Lid and drive coupling for the turning drum in which a vending machine hands over a drink. 3,000 a year, in a dry space at room temperature.

Datum: the drum's axis and top rim; angles anticlockwise from the right, seen from above. The ABS drum is 132 mm outside and 126 mm inside at the rim.

- Motor above, flange 14 mm over the rim. Its 6 mm shaft, 5.5 mm over a flat that looks rearward, ends 1 mm below the rim. A cross pin, 2 mm thick and 12 mm long, lies front to back, 5.5 mm over the rim. Torque 0.6 N m, 1.2 at a stall.
- A fixed plate starts 12 mm over the rim; sensors hang down to 9.9 mm. The heads of the motor's two screws, 5.6 mm across, hang down to 9.6 mm at radius 10, front and rear, and a board spacer to 9.45 mm at radius 35.
- Hall sensors at radius 45, 350 and 220 degrees, read a 6 x 3 mm magnet.
- An optical sensor at radius 21, 205 degrees, must see into the drum at both ends of its travel.

The drum turns 130 degrees clockwise.

Shaft, magnet and sight line all meet in this lid, and at both ends of a 130 degree turn. One ABS moulding holds them, and being the same plastic it is glued to the drum.

A 3 mm plate covers the rim. Under it a ring of 125.6 mm centres it in the drum with 0.2 mm of room all round.

The hub is 11.5 mm across and ends 10 mm over the rim, 2 mm below the fixed plate. Its top turns between the motor's two screw heads: they begin at radius 7.2 mm and the hub ends at 5.75, which leaves 1.45 mm. Its bore fits the flatted shaft closely. A slot from the top takes the cross pin, which carries the torque: 0.6 N m over 8.75 mm is 69 N a side, on about 5.5 mm², or 12 MPa, and twice that at a stall.

The magnet sits in a low boss at radius 45, 350 degrees, so it stands under one Hall sensor at each end. Two 10 mm holes at radius 21 lie at 205 and 335 degrees. One or the other is under the optical sensor when the drum stops.

CAD program (OpenSCAD, mm):

```openscad
// Drum cap, about the drum's axis. Levels count from the floor under the machine: the drum's top rim is z = 918.

$fn = 96;

DRAFT = 1;
BRACKET = 2;
DRUM_RADIUS = 66;
DRUM_Z = [604, 918];
DRUM_TURN = 130;
HOUSING_Z = [600, 930];
HALL_RADIUS = 45;
HALL_ANGLE = 350;
// the drink sensor looks down here, midway between the drink's places with the port open and shut
SIGHT_RADIUS = 21;
SIGHT_ANGLE = 205;
SIGHT_HOLE = 10;
SMALL_SHAFT = 6;
// in the small motors' shafts
CROSS_PIN = 2;
CROSS_PIN_LENGTH = 12;
CROSS_PIN_Z = -8.5;

eps = 0.01;
z = DRUM_Z[1];
magnet = HALL_RADIUS * [cos(HALL_ANGLE), sin(HALL_ANGLE)];


// A shaft's section with one flat, which looks toward +y.
module flatted(diameter, over_flat) {
    difference() {
        circle(d = diameter);
        translate([-diameter, over_flat - diameter / 2])
            square([2 * diameter, diameter]);
    }
}

// The slot in a hub that takes the cross pin of a motor whose flange lies at that level.
module cross_pin_seat(mouth, motor) {
    bottom = motor + CROSS_PIN_Z - CROSS_PIN / 2 - 0.2;
    depth = mouth - bottom;
    top_size = [CROSS_PIN + 0.2, CROSS_PIN_LENGTH + 0.6];
    narrowing = 2 * depth * tan(0.55);
    bottom_size = top_size - [narrowing, narrowing];

    translate([0, 0, bottom])
        linear_extrude(height = depth + eps,
                       scale = [top_size.x / bottom_size.x, top_size.y / bottom_size.y])
            square(bottom_size, center = true);
}

module rim() {
    translate([0, 0, z - 2.5])
        linear_extrude(height = 2.5 + eps)
            difference() {
                circle(d = 2 * DRUM_RADIUS - 6.4, $fn = 288);
                circle(d = 2 * DRUM_RADIUS - 10.4, $fn = 288);
            }
}

module hub() {
    translate([0, 0, z + 3 - eps])
        cylinder(h = 7 + eps, r1 = 11.5 / 2, r2 = 11.5 / 2 - 7 * tan(DRAFT));
}

module sight_hole() {
    translate([SIGHT_RADIUS, 0, z - eps])
        cylinder(h = 3 + 2 * eps, r1 = SIGHT_HOLE / 2 - 3 * tan(DRAFT), r2 = SIGHT_HOLE / 2);
}

difference() {
    union() {
        translate([0, 0, z])
            cylinder(h = 3, r = DRUM_RADIUS, $fn = 288);
        rim();
        hub();
        translate([magnet.x, magnet.y, z + 3 - eps])
            cylinder(h = 2.5 + eps, d = 10);
    }

    translate([0, 0, z - eps])
        linear_extrude(height = 10 + 2 * eps)
            flatted(SMALL_SHAFT - 0.04, SMALL_SHAFT - 0.54);
    cross_pin_seat(z + 10, HOUSING_Z[1] + BRACKET);
    translate([magnet.x, magnet.y, z + 2.5])
        cylinder(h = 3 + eps, d = 6.05);
    for (turn = [0, DRUM_TURN])
        rotate([0, 0, SIGHT_ANGLE + turn])
            sight_hole();
}
```
